A long tube, the boom, carries a water hose clear of a roof-washing robot. This part joins the boom to a rotating head, and must let it be unscrewed for transport.

Distances are from the head's axis, in mm.

- Head: stainless 304, 36 across, with a flat-bottomed side bore of 24 whose floor is at 13. A 10 mm water passage opens there. This joint is permanent and must be tight.
- Boom: aluminium 6061-T6 tube, 20 outside, 12 inside. Its end has a 16 nose, 3 long, then 12.5 of M18 × 1.5 thread, then the plain tube. The nose seals on a flat washer 16 × 11 × 1.5.
- Load: 60 N in any direction at 881, and twice that in a jerk.
- Water at up to 10 bar.
- 300 a year.

The boom's thread is its weak spot. About 50 N m would reach it, and its core, 16.2 mm with a 12 mm bore, would see some 170 MPa before any notch effect, and twice that in a jerk. So the neck has a plain guide at its mouth, 20.1 mm in bore and 28 long. The tube's full section bends there, at about 70 MPa, and the thread behind it mainly pulls the nose onto the washer.

It is turned from stainless 304, which welds to the head. Guide, thread and seal face are cut in one chucking, so the boom seats square. The seal face lies 42 mm deep, with a 10 mm bore beyond it for the water.

The outside is 26 mm round the guide, then 23.8 mm to enter the head's bore. The weakest section is the 23.8 mm shank round the 18 mm thread, where at most 51 N m makes 57 MPa.

The model, in CadQuery:

```python
"""Boom neck."""

import cadquery as cq

NECK_SEAT, NECK_END, NECK_D, NECK_BORE, NECK_SOCKET = 13, 74, 24, 10, (26, 30)
NECK_GUIDE = 28
NECK_DEPTH = 42
NECK_THREAD = (18, 1.5)
BOOM_D = 20
EDGE = 0.5

NECK_CORE, NECK_RUN_OUT = NECK_THREAD[0] - NECK_THREAD[1], 2.25

# The shank, and the wider socket on top of it
socket = (
    cq.Workplane("XY", origin=(0, 0, NECK_END - NECK_SOCKET[1]))
    .circle(NECK_SOCKET[0] / 2)
    .extrude(NECK_SOCKET[1])
    .edges("%CIRCLE")
    .chamfer(EDGE)
)
neck = (
    cq.Workplane("XY", origin=(0, 0, NECK_SEAT))
    .circle((NECK_D - 0.2) / 2)
    .extrude(NECK_END - NECK_SEAT - NECK_SOCKET[1])
    .faces("<Z")
    .chamfer(EDGE)
    .union(socket)
)

# The stepped bore, from the top: boom guide, thread, run-out and through bore
for diameter, depth in (
    (BOOM_D + 0.1, NECK_GUIDE),
    (NECK_THREAD[0], NECK_DEPTH - NECK_RUN_OUT),
    (NECK_CORE, NECK_DEPTH),
    (NECK_BORE, None),
):
    neck = neck.faces(">Z").workplane(origin=(0, 0, NECK_END)).hole(diameter, depth)

# Both ends of the through bore, then the mouth of the boom guide
neck = neck.edges("%CIRCLE").edges(cq.selectors.RadiusNthSelector(0)).chamfer(EDGE)
neck = neck.faces(">Z").edges(cq.selectors.RadiusNthSelector(0)).chamfer(EDGE)

result = neck
```
